- Middle shaft of a two-stage spur drive in a robot gripper; 4,000 a year.
- z = 0 is the lower bush's flange face; the upper one faces it at z = 8.25. Both are polymer bushes for a 3 mm journal, 3 mm long.
- It carries the first-stage wheel: 3.5 mm wide, bore Ø5.97 with a flat 2.52 mm from the axis. The motor's pinion reaches from z = −0.45 to 3.55.
- It drives the second-stage wheel, 18 mm away: 58 teeth, module 0.5, profile shift −0.3, from z = 4.05 to 7.55.
- At full grip that wheel takes 91 N at the teeth, briefly. Speed up to 2,340 rpm.
- Greased, indoors.

A centre distance of 18 mm at module 0.5 means 72 teeth in all, so the pinion has 14. With so few teeth a standard profile would be undercut; a shift of +0.3 prevents that and matches the wheel's −0.3.

The pinion's root is only Ø6.05, so it is cut directly on the shaft. The wheel seat beside it is Ø5.99, just under the root, and the hob runs off over it without touching.

The wheel is pressed on from below against the pinion's end face. A flat 2.5 mm from the axis carries the torque of 91 N × 3.5 mm = 0.32 N m. The pinion is 4.6 mm wide and overlaps its wheel on both sides.

The upper journal bears about 60 N, or 7 MPa on the bush. Between the flanges 0.15 mm of end play remains.

The shaft is turned from 42CrMo4, hobbed, hardened to 52 HRC for the small pinion's sake, and ground on its seats.

The part in CadQuery (millimetres):

```python
"""Layshaft. The second stage's pinion is cut on it. The lower bush's flange face, the brief's z = 0, is at z = 24.75 here."""

from math import acos, cos, degrees, pi, radians, sin, tan
import cadquery as cq

SPUR_MODULE = 0.5
PINION_TEETH = 14
SPUR_SHIFT = 0.3
SPUR_BACKLASH = 0.03
WHEEL_Z = (24.8, 28.8)
WHEEL_T = 3.5
LAY_SEAT_Z = 33.75
LAY_JOURNAL_R = 1.5
LAY_BUSH_L = 3
LAY_FLANGE = (3.75, 0.75)
PRESSURE_ANGLE = 20
WORM_JOURNAL_R = 3
WORM_FLAT = 2.5
END_PLAY = 0.1
CHAMFER = 0.3


def polar(r, angle):
    return r * cos(radians(angle)), r * sin(radians(angle))


def spaced(count, phase=0):
    return [phase + 360 * k / count for k in range(count)]


WHEEL_SEAT_R = WORM_JOURNAL_R - 0.005


def spur_tip(teeth, shift):
    return SPUR_MODULE * (teeth / 2 + 1 + shift)


def make_spur(teeth, shift, z, height):
    """Involute teeth, one of them on +x."""
    angle, pitch_r, tip = radians(PRESSURE_ANGLE), SPUR_MODULE * teeth / 2, spur_tip(teeth, shift)
    base, root = pitch_r * cos(angle), tip - 2.25 * SPUR_MODULE
    thick, foot = SPUR_MODULE * (pi / 2 + 2 * shift * tan(angle)) - SPUR_BACKLASH, max(base, root)

    def flank(r, middle, side):
        roll = acos(base / max(r, base))
        return polar(r, middle + side * degrees(thick / 2 / pitch_r + tan(angle) - angle - tan(roll) + roll))

    gear = cq.Workplane("XY", origin=(0, 0, z)).moveTo(*flank(root, 0, -1))
    for middle in spaced(teeth):
        if middle > 0:
            gear = gear.lineTo(*flank(root, middle, -1))
        if root < base:
            gear = gear.lineTo(*flank(base, middle, -1))
        gear = (
            gear.threePointArc(flank((foot + tip) / 2, middle, -1), flank(tip, middle, -1))
            .lineTo(*flank(tip, middle, 1))
            .threePointArc(flank((foot + tip) / 2, middle, 1), flank(foot, middle, 1))
        )
        if root < base:
            gear = gear.lineTo(*flank(root, middle, 1))
    return gear.close().extrude(height)


PINION_Z = WHEEL_Z[0] + WHEEL_T, LAY_SEAT_Z - LAY_FLANGE[1] - END_PLAY


def layshaft_blank():
    journal, tip, seat, (low, top) = LAY_JOURNAL_R - 0.005, spur_tip(PINION_TEETH, SPUR_SHIFT), WHEEL_Z[0], PINION_Z
    bottom, end = seat - LAY_BUSH_L, top + LAY_BUSH_L
    return (
        cq.Workplane("XZ")
        .polyline([
            (0, bottom),
            (journal - CHAMFER, bottom),
            (journal, bottom + CHAMFER),
            (journal, seat),
            (WHEEL_SEAT_R - CHAMFER, seat),
            (WHEEL_SEAT_R, seat + CHAMFER),
            (WHEEL_SEAT_R, low),
            (tip, low),
            (tip, top - CHAMFER),
            (tip - CHAMFER, top),
            (journal, top),
            (journal, end - CHAMFER),
            (journal - CHAMFER, end),
            (0, end),
        ])
        .close()
        .revolve(360, (0, 0), (0, 1))
    )


low, top = PINION_Z
tooth_gaps = (
    cq.Workplane("XY", origin=(0, 0, low))
    .circle(spur_tip(PINION_TEETH, SPUR_SHIFT) + 1)
    .extrude(top - low)
    .cut(make_spur(PINION_TEETH, SPUR_SHIFT, low, top - low))
)

# The flat that drives a spur wheel; the wheel is pressed home against its end.
wheel_flat = (
    cq.Workplane("XY", origin=(WORM_FLAT + 1, 0, WHEEL_Z[0]))
    .box(2, 8, WHEEL_T, centered=(True, True, False))
)

result = layshaft_blank().cut(tooth_gaps).cut(wheel_flat)
```
